A vibrating hopper of about 6 kg, plus 2 kg of parts, stands on four rubber buffers with M4 studs 6 mm long, and this part fixes those buffers to a machine's shelf. Along the hopper, from a fixed datum, the buffers stand at x = -175 and -5, each pair 84 mm apart across. The shelf ends at x = -140 and has M6 threads on the centre line at x = -120 and -40. To bring the hopper to its height, the buffers must stand 12 mm above the shelf. Sixty are made a year.

One pair of buffers stands 35 mm beyond the shelf's edge, so the part must be a cantilever as well as a spacer. A single plate does both. I cut it by laser from 12 mm steel, 215 x 104 mm, which gives the height without any packing.

If the outer pair carried the whole 80 N, the plate would bend with 80 x 35 = 2,800 N mm. Over a section of 104 x 12 mm that is about 1 MPa, so the height sets the thickness and strength doesn't.

The four M4 threads go right through and take the 6 mm studs with room to spare. Two countersunk M6 screws on the centre line hold the plate to the shelf. The corners are rounded to 5 mm, and the plate is powder coated with its threads masked.

CAD program (CadQuery, mm):

```python
"""Drive base."""

import cadquery as cq

SIDES = (-1, 1)
CLEAR = {2.5: 2.9, 3: 3.4, 4: 4.5, 5: 5.5, 6: 6.6, 8: 9, 10: 11}  # ISO 273, medium
SINK = 2.24  # ISO 10642: head over thread
DRIVE_BASE_T = 12
DRIVE_BASE_X, HOPPER_SCREWS_X = (-190, 25), (-120, -40)
DRIVE_FEET_X = (-175, -5)
DRIVE_FOOT_Y = 42

result = (
    cq.Workplane("XY", origin=(DRIVE_BASE_X[0], 0, 0))
    .box(DRIVE_BASE_X[1] - DRIVE_BASE_X[0], 2 * 52, DRIVE_BASE_T, centered=(False, True, False))
    .edges("|Z")
    .fillet(5)
    .faces(">Z")
    .workplane(origin=(0, 0, DRIVE_BASE_T))
    .pushPoints([(x, s * DRIVE_FOOT_Y) for x in DRIVE_FEET_X for s in SIDES])
    .hole(4)
    .faces(">Z")
    .workplane(origin=(0, 0, DRIVE_BASE_T))
    .pushPoints([(x, 0) for x in HOPPER_SCREWS_X])
    .cskHole(CLEAR[6], SINK * 6, 90)
)
```
